Four blocks stand on show in this upper frame of a toddler's sorting cube, until 5 N or less sends one in. Fingers will poke the openings. Squeeze: 110 N. Datum: centre of the upper face, z into the cube, mm.

Blocks, corners R3.7: star, radii 29.5/14.3, point +y, (30, −28.5); trapezoid, 52 (−y) to 28, 37.5 deep, (−25.5, −28.5); square, 37.5, (28.5, 24); triangle, circumradius 32.5, point −y, (−28, 30). These outlines are ridges, 0.5 proud, resting at z 13.8.

Outline: 140 square, sides hollowed 5, corners R24.5.

Walls at ±x, joined permanently and hammered: outer face 3 inside the outline, 3.2 thick, outside thinning to 2.2 at the edge (z 5.8), ends |x| 46.1. Joining sinks them 1 deeper into the frame and brings the doors 1 nearer; z of walls and doors is given before that.

Door pins: diameter 6, z 14 to 24, (38.5, ±63.5). Shut doors: inner faces |y| 58.4, R1 beads (−44.3, ±59.4), z 24 to 27, freed at 2 to 6 N.

Yearly: 200,000.

Holding a block by friction would depend on every moulding's size, so I hold it by its ridge. Under each opening hangs a collar that reaches z 17. Round pips, one on each side or in each notch of the star, stand 0.3 mm inside the ridge's outline. The block's body clears them by 0.2 mm, so only the ridge rests there.

The collar is 1 mm thick, and 0.8 mm at the star, whose folds stiffen it. A 2 mm slit beside each pip lets it spring aside; I estimate 2 to 3 N a block. Behind each slit a U-shaped rib, 0.7 mm away at the collar's tip, stops both tabs before a finger bends them far.

The piece is moulded in PP, which takes this flexing. Plugs form the bores as far as the middle of the pips, so the pips need no side action. Grooves with shear-weld steps take the walls, 6.3 mm sockets the door pins, and 1.2 mm spring fingers the beads.

CAD program (CadQuery, mm):

```python
"""Top frame. Turned over, it has its hinges and catches above those of the lower frame."""

from math import atan2, cos, pi, radians, sin, sqrt, tan
import cadquery as cq

WIDTH = 140
CORNER_R, WAIST = 24.5, 5
CORNER = WIDTH / 2 - CORNER_R  # centre of a corner
SIDE_R = (CORNER**2 + (CORNER_R - WAIST) ** 2 - CORNER_R**2) / (2 * WAIST)
SIDE = WIDTH / 2 - WAIST + SIDE_R  # centre of a hollow side
PANEL_INSET = 3
DRAFT, DEEP_DRAFT = 0.6, 1
SHEAR = 0.3
FRAME_T, RIM_R, RIM_W = 2.4, 7.5, 10
SKIRT, SKIRT_LEAN, SKIRT_INSET, SKIRT_EDGE = 22, 7, 2.7, 1.2
BELLY, BELLY_R = 14, 40
SCALLOP, SCALLOP_W = 1.2, 66
DECK, DECK_T, LAND_H, LAND_W, LAND_EDGE = 2.8, 3.4, 1.1, 4, 1
FENCE_INSET, FENCE_T, FENCE_TOP, FENCE_LEAD = 6.45, 1.3, 17, 0.6
RIB_PITCH, RIB_T, RIB_TIP, RIB_FOOT = 29, 1.3, 49.5, 1.5
SEAT = 5.8  # step on which a wall stands, close under the welding horn
COLLAR, SLIT_W, SLIT_OFF = 17, 2, 3.2  # under the top deck only
COLLAR_T, STAR_COLLAR_T = 1, 0.8  # the star's is thinner, as its folds stiffen it
PIP_Z, PIP_R, PIP_GRIP = 15, 2.5, 0.3
STAR_SLIT_OFF = 2  # close to the pip, so that the fold's short side doesn't stiffen the tab
COLLAR_ROOT_R, SLIT_ROOT_R = 0.6, 0.8
TAB_GAP, TAB_STOP_T, TAB_STOP_LEG = 0.7, 1.6, 2.6  # stops behind the collars' tabs; the gap is at their tips
FLOOR = DECK + DECK_T
WALL_END = 46.1
WALL_TAPER = 1.3  # the edges thin, to find their grooves
HINGE_X, HINGE_Y, BOSS_D, IDLE_BOSS_D, BOSS_T = 38.5, 63.5, 9.3, 7.8, 1.5
MOUTH_Y = 58.4
SOCKET_L = 18
CATCH_TOP, STOP_X, GUARD_X, GUARD_Y, GUARD_T = 28, 41, 50.3, 52.7, 1.8
HEEL, KNEE, NOSE, TOE = (45.95, 56.9), (45.95, 59.85), (44.7, 61.65), (45.85, 62.8)
FINGER_T = 1.2
BLOCKS = {"Star": (-30, -28.5, 13.5), "Trapezoid": (25.5, -28.5, 13), "Square": (-28.5, 24, 10.5), "Triangle": (28, 30, 10.5)}
STAR_RADII, SQUARE, TRIANGLE_R = (29.5, 14.3), 37.5, 32.5
TRAPEZOID = (52, 28, 37.5)  # its short side is narrowed, so that its opening refuses the square at the mouth
BLOCK_CORNER_R = 3.7
BLOCK_PLAY = 0.5


def level(z):
    """Selects what is centred at a height."""
    return cq.selectors.BoxSelector((-WIDTH, -WIDTH, z - 0.01), (WIDTH, WIDTH, z + 0.01))


def inner_edges(body, z):
    """The edges of the holes in the level faces at a height."""
    faces = body.faces("|Z").faces(level(z)).vals()
    return body.newObject([edge for face in faces for wire in face.innerWires() for edge in wire.Edges()])


def plan(inset, z=0):
    """The cube's outline: four hollow sides between round corners."""
    radius = CORNER_R - inset
    reach = radius / (SIDE_R + CORNER_R)
    x, y = CORNER + (SIDE - CORNER) * reach, CORNER * (1 - reach)
    side, tip = WIDTH / 2 - WAIST - inset, CORNER + radius / sqrt(2)
    return (
        cq.Workplane("XY", origin=(0, 0, z))
        .moveTo(x, -y)
        .threePointArc((side, 0), (x, y))
        .threePointArc((tip, tip), (y, x))
        .threePointArc((0, side), (-y, x))
        .threePointArc((-tip, tip), (-x, y))
        .threePointArc((-side, 0), (-x, -y))
        .threePointArc((-tip, -tip), (-y, -x))
        .threePointArc((0, -side), (y, -x))
        .threePointArc((tip, -tip), (x, -y))
        .close()
        .val()
    )


def drafted_plan(inset, z, amount, angle=DRAFT):
    """A body with the cube's outline that narrows away from height z, or widens if the angle is negative."""
    lean = abs(amount) * tan(radians(angle))
    return cq.Workplane(obj=cq.Solid.makeLoft([plan(inset, z), plan(inset + lean, z + amount)], True))


def shape(name, grow=0, z=0, sharp=False):
    """A block's outline at its widest, where its opening lies on the frame, which is built rim down.
    The star's notches are round, or sharp."""
    if name == "Star":
        points = [(-STAR_RADII[k % 2] * sin(k * pi / 5), STAR_RADII[k % 2] * cos(k * pi / 5)) for k in range(10)]
    elif name == "Trapezoid":
        front, back, depth = (size / 2 for size in TRAPEZOID)
        points = [(-front, -depth), (front, -depth), (back, depth), (-back, depth)]
    elif name == "Square":
        half = SQUARE / 2
        points = [(-half, -half), (half, -half), (half, half), (-half, half)]
    else:
        points = [(TRIANGLE_R * cos(radians(a)), TRIANGLE_R * sin(radians(a))) for a in (-90, 30, 150)]
    x, y, _ = BLOCKS[name]
    corners = [cq.Vector(u - x, v + y, z) for u, v in points]
    up = cq.Vector(0, 0, 1)

    # Each corner is an arc about a fixed centre, or a single point
    arcs = []
    for k, corner in enumerate(corners):
        to = (corner - corners[k - 1]).normalized()
        on = (corners[(k + 1) % len(corners)] - corner).normalized()
        way = 1 if to.cross(on).z > 0 else -1  # -1 in a notch
        out = (to - on).normalized()
        stretch = 1 / cos(to.getAngle(on) / 2)
        centre = corner - out * (BLOCK_CORNER_R * stretch)
        radius = BLOCK_CORNER_R + way * grow
        if sharp and way < 0:
            arcs.append([centre + out * (radius * stretch)])
        else:
            arcs.append([centre + to.cross(up) * (way * radius), centre + out * radius, centre + on.cross(up) * (way * radius)])

    edges = []
    for arc, following in zip(arcs, arcs[1:] + arcs[:1]):
        if len(arc) == 3:
            edges.append(cq.Edge.makeThreePointArc(*arc))
        edges.append(cq.Edge.makeLine(arc[-1], following[0]))
    return cq.Wire.assembleEdges(edges)


def drafted_shape(name, grow, z, amount, angle=DRAFT):
    """A body with a block's outline that narrows away from height z, or widens if the angle is negative."""
    lean = abs(amount) * tan(radians(angle))
    sharp = BLOCK_CORNER_R - grow < 0.01
    sections = [shape(name, grow, z, sharp), shape(name, grow - lean, z + amount, sharp)]
    return cq.Workplane(obj=cq.Solid.makeLoft(sections, True))


def rib(x0, x1, y0, y1, top):
    """A drafted rib that stands in the frame."""
    height = top - RIB_FOOT
    spread = 2 * height * tan(radians(DRAFT))
    return (
        cq.Workplane("XY", origin=((x0 + x1) / 2, (y0 + y1) / 2, RIB_FOOT))
        .rect(x1 - x0 + spread, y1 - y0 + spread)
        .extrude(height, taper=DRAFT)
    )


def blade(points, thick, top=CATCH_TOP, foot=RIB_FOOT):
    """A thin upright along a bent line, with round edges."""
    lean = (top - foot) * tan(radians(DRAFT))
    sections = [
        cq.Wire.makePolygon([cq.Vector(x, y, z) for x, y in points]).offset2D(radius, "arc")[0]
        for z, radius in ((top, thick / 2), (foot, thick / 2 + lean))
    ]
    return cq.Workplane(obj=cq.Solid.makeLoft(sections, True))


def weld_step():
    """The outer side of the +x groove: a ramp leads the wall's edge onto a step, which it shears as it melts its way down."""
    edge = PANEL_INSET + WALL_TAPER * (1 - SEAT / SKIRT)
    step = (
        drafted_plan(1, -BELLY, 2 * BELLY, 0)
        .cut(drafted_plan(edge - 0.05, 0, BELLY + 1, -12))
        .cut(drafted_plan(edge + SHEAR, 0, -BELLY - 1))
        .intersect(cq.Workplane("XY").box(WIDTH, 2 * WIDTH, WIDTH, centered=(False, True, True)).translate((WALL_END, 0, 0)))
    )
    # Tilted to the draft of the wall's edge
    return step.rotate((WALL_END, 0, 0), (WALL_END, 1, 0), -DRAFT).translate((0, 0, SEAT))


def frame_room():
    """The hollow side of the frame, which follows its rim and its sunk deck."""
    room = drafted_plan(SKIRT_INSET, SKIRT, FRAME_T - SKIRT, DEEP_DRAFT).faces("<Z").edges().fillet(RIM_R - FRAME_T)
    deck = drafted_plan(RIM_W - 1, FRAME_T, FLOOR - FRAME_T, 45).faces(">Z").edges().fillet(4)
    return room.cut(deck)


def fence(end):
    """The fence behind the +x wall's edge, and ribs that carry the hammer's blows from it into the deck."""
    body = (
        drafted_plan(FENCE_INSET, FENCE_TOP, RIB_FOOT - FENCE_TOP, -DEEP_DRAFT)
        .faces(">Z").edges().chamfer(FENCE_LEAD)
        .cut(drafted_plan(FENCE_INSET + FENCE_T, FENCE_TOP, -FENCE_TOP, DEEP_DRAFT))
        .intersect(rib(end, WIDTH, -WIDTH, WIDTH, SKIRT))
    )
    for y in (-RIB_PITCH, 0, RIB_PITCH):
        root = SIDE - sqrt((SIDE_R + FENCE_INSET + FENCE_T / 2) ** 2 - y**2)
        body = body.union(rib(RIB_TIP, root, y - RIB_T / 2, y + RIB_T / 2, FENCE_TOP - 1))
    return body


def door_catches():
    """The stop and the catch for each door's free edge."""
    # Spring finger: its nose clicks over the door's bead, and its ramp keeps the door at the stop
    finger = blade([HEEL, KNEE, NOSE, TOE], FINGER_T)
    # A guard as tall as the finger shields it and ends its travel. Its short leg, tied to the boss, stops the door
    guard = blade([(STOP_X, MOUTH_Y - GUARD_T / 2 - 0.05), (STOP_X, GUARD_Y), (GUARD_X, GUARD_Y), (GUARD_X, NOSE[1] - 0.5)], GUARD_T)
    tie = rib(STOP_X - RIB_T / 2, STOP_X + RIB_T / 2, MOUTH_Y - 1, HINGE_Y, SKIRT)
    return finger.union(guard).union(tie).mirror("XZ", union=True)


def tray():
    """A frame without its openings: the hinges toward -x, the catches toward +x."""
    # Nothing turns in the bosses beside the catches: a door's pin is too thick for them, so it can't be fitted there
    bosses = [(x, s, d) for x, d in ((-HINGE_X, BOSS_D), (HINGE_X, IDLE_BOSS_D)) for s in (-1, 1)]

    # Bellied skirt with a round rim
    frame = drafted_plan(0, BELLY, SKIRT - BELLY, SKIRT_LEAN).union(drafted_plan(0, BELLY, -BELLY, SKIRT_LEAN))
    frame = frame.edges(level(BELLY)).fillet(BELLY_R)
    frame = frame.faces("<Z").edges().fillet(RIM_R)

    # The skirt's edge dips between the corners
    dip = (
        cq.Workplane("XZ")
        .moveTo(-SCALLOP_W / 2, SKIRT)
        .threePointArc((0, SKIRT - SCALLOP), (SCALLOP_W / 2, SKIRT))
        .close()
        .extrude(WIDTH, both=True)
    )
    frame = frame.cut(dip).cut(dip.rotate((0, 0, 0), (0, 0, 1), 90))

    def on_skirt_edge(edge):
        middle = edge.Center()
        return SKIRT - SCALLOP < middle.z < SKIRT + 0.1 and max(abs(middle.x), abs(middle.y)) > WIDTH / 2 - 15

    frame = frame.edges().filter(on_skirt_edge).fillet(SKIRT_EDGE)

    # Hollowed out, but for the steps of the welds and four bosses
    room = frame_room()
    step = weld_step()
    room = room.cut(step).cut(step.rotate((0, 0, 0), (0, 0, 1), 180))
    spread = 2 * SKIRT * tan(radians(DRAFT))
    for x, s, d in bosses:
        boss = (
            cq.Workplane("XY", origin=(x, s * (HINGE_Y + d / 2), SKIRT + 1))
            .slot2D(2 * d, d, 90)
            .workplane(offset=-SKIRT)
            .slot2D(2 * d + spread, d + spread, 90)
            .loft(ruled=True)
        )
        room = room.cut(boss)
    frame = frame.cut(room)

    frame = (
        frame.union(fence(GUARD_X - 0.5))
        .union(fence(WALL_END + 0.5).rotate((0, 0, 0), (0, 0, 1), 180))
        .union(door_catches())
    )
    for x, s, d in bosses:
        base = cq.Vector(x, s * HINGE_Y, SKIRT - SOCKET_L)
        frame = frame.cut(cq.Solid.makeCone(d / 2 - BOSS_T - 0.2, d / 2 - BOSS_T, SOCKET_L, base))

    # Sunk deck
    frame = frame.cut(drafted_plan(RIM_W, 0, DECK, 45))
    return inner_edges(frame, 0).fillet(3)


def opening(name, end):
    """The room in which a block passes the deck, narrowest at its inner end."""
    return drafted_shape(name, BLOCK_PLAY, end, -end, -DEEP_DRAFT)


def with_openings(body, end):
    """Each opening lies in a low land, and has a round mouth."""
    # The lands end within the rim's wall
    within = drafted_plan(RIM_W, 0, FLOOR, 0)
    for name in BLOCKS:
        body = body.union(drafted_shape(name, BLOCK_PLAY + LAND_W, DECK, -LAND_H, 45).intersect(within))
    for name in BLOCKS:
        body = body.cut(opening(name, end))
    return inner_edges(body, DECK - LAND_H).fillet(LAND_EDGE)


def tab_stop(thick, fold):
    """A U-shaped rib behind a slit, as seen from the pip. Its legs end on a track around the collar, one behind the pip
    and one behind the slit's other edge, and stop both tabs when a finger or the hammer's handle pushes them aside.
    The collar's side folds back by an angle beside the pip"""
    behind = BLOCK_PLAY + thick + TAB_GAP + TAB_STOP_T / 2 - (PIP_R - PIP_GRIP)
    fold_r = BLOCK_CORNER_R - (PIP_R - PIP_GRIP)
    reach = 2 * SLIT_OFF * sin(fold) + behind - fold_r * (1 - cos(fold))
    near = (0, -behind)
    far = (-2 * SLIT_OFF + reach * sin(fold), -reach * cos(fold))
    back = far[1] - TAB_STOP_LEG
    return blade([near, (near[0], back), (far[0], back), far], TAB_STOP_T, COLLAR - PIP_Z, FLOOR - 1 - PIP_Z)


def collar(name):
    """Guides a block. A pip on each side, or in each notch of the star, holds the block level by its ridge.
    A slit beside the pip lets the collar spring, so that a touch of 2 to 3 N sends the block through"""
    outline = shape(name, PIP_R - PIP_GRIP, PIP_Z).Edges()
    if name == "Star":
        sides = [edge for edge in outline if edge.geomType() == "CIRCLE" and edge.radius() < BLOCK_CORNER_R]
        thick, slit_off = STAR_COLLAR_T, STAR_SLIT_OFF
        tip, notch_r = STAR_RADII
        fold = atan2(tip * cos(pi / 5) - notch_r, tip * sin(pi / 5))
    else:
        sides = [edge for edge in outline if edge.geomType() == "LINE"]
        thick, slit_off, fold = COLLAR_T, SLIT_OFF, 0
    spots = [cq.Location(cq.Plane(side.positionAt(0.5), side.tangentAt(0.5), cq.Vector(0, 0, 1))) for side in sides]

    ring = drafted_shape(name, BLOCK_PLAY + thick, COLLAR, DECK + 0.5 - COLLAR, -DEEP_DRAFT)
    # Round root, on a foot that reaches down to the deck where that slopes away
    ring = ring.union(drafted_shape(name, BLOCK_PLAY + thick + 1, FLOOR, DECK + 0.5 - FLOOR, -DEEP_DRAFT))
    ring = inner_edges(ring, FLOOR).fillet(COLLAR_ROOT_R)

    room = opening(name, COLLAR)
    pip = cq.Workplane("XY").sphere(PIP_R).val()
    for spot in spots:
        room = room.cut(pip.moved(spot))
    ring = ring.cut(room)

    top, bottom = COLLAR - PIP_Z + 1, FLOOR + 0.1 - PIP_Z
    half = SLIT_W / 2
    root = half - (top - bottom) * tan(radians(DRAFT))
    slit = (
        cq.Workplane("XZ")
        .polyline([(-slit_off - half, top), (-slit_off - root, bottom), (-slit_off + root, bottom), (-slit_off + half, top)])
        .close()
        .extrude(4.5, both=True)
        .faces("<Z").edges("|Y").fillet(SLIT_ROOT_R)
        .val()
    )
    for spot in spots:
        ring = ring.cut(slit.moved(spot))
    stop = tab_stop(thick, fold).val()
    for spot in spots:
        ring = ring.union(cq.Workplane(obj=stop.moved(spot)))
    return ring


frame = with_openings(tray().mirror("YZ"), COLLAR)
# The ribs are cut back, to leave the collars free
for name in BLOCKS:
    frame = frame.cut(drafted_shape(name, BLOCK_PLAY + COLLAR_T + SLIT_W + 0.2, FLOOR, COLLAR, -DRAFT))
for name in BLOCKS:
    frame = frame.union(collar(name))

result = frame
```
